Two plastic air ducts meet face to face, and air must cross the joint without leaking at 0.5 MPa. Measured from the joint plane, each duct has a coaxial bore of 7.2 mm diameter and 6 mm depth. Its mouth is 0.4 mm wider a side and narrows at 20° over the first 1.1 mm; beyond the floor a 4.8 mm passage continues. The second duct feeds four jets of 0.6 mm. The medium is clean dry air or nitrogen at 0 to 40 °C. The joint is pushed together once, by hand, and 3,000 are made a year.

A short tube with an O-ring at each end seals both ducts and forgives a small misalignment. I turn it from brass C360, which cuts cleanly to a smooth groove, and plate it with nickel.

It is 11.6 mm long in 12 mm of bore, so the duct faces meet before the tube bottoms. The 7.1 mm outside leaves 0.05 mm a side. Each groove has a 5.7 mm root for a 5.5 × 1 ring, which leaves 0.75 mm for the cord, a 25% squeeze. The grooves are centred 3.4 mm from the joint, well past the tapered mouths. Chamfered ends help the tube in.

The 4 mm bore has 12.6 mm² of area, eleven times that of the four jets together, so the jets meter the flow. The wall under each groove is still 0.85 mm.

The model, in build123d:

```python
"""Coupler."""

from build123d import *

COUPLER_BORE = 7.2
COUPLER_D = 7.1
COUPLER_DEEP = 6
COUPLER_RING = (5.5, 1)
SQUEEZE = {1.5: 0.2, 1: 0.25}  # by cord
COUPLER_RING_AT = 3.4


def turned(*points):
    """A solid of revolution about z from (radius, z) points."""
    with BuildPart() as body:
        with BuildSketch(Plane.XZ):
            Polygon(*points, align=None)
        revolve(axis=Axis.Z)
    return body.part


def seal_groove(bore, ring, land, z):
    """The four (radius, z) corners of an O-ring's groove, in rising z."""
    root, half = bore / 2 - (1 - SQUEEZE[ring[1]]) * ring[1], 2 * ring[1] / 3
    return [(land, z - half), (root, z - half), (root, z + half), (land, z + half)]


land, half = COUPLER_D / 2, COUPLER_DEEP - 0.2
with BuildPart() as coupler:
    add(turned((2, 0), (land, 0), *seal_groove(COUPLER_BORE, COUPLER_RING, land, COUPLER_RING_AT),
               (land, half - 0.6), (land - 0.3, half), (2, half)))
    mirror(about=Plane.XY)

result = coupler.part
```
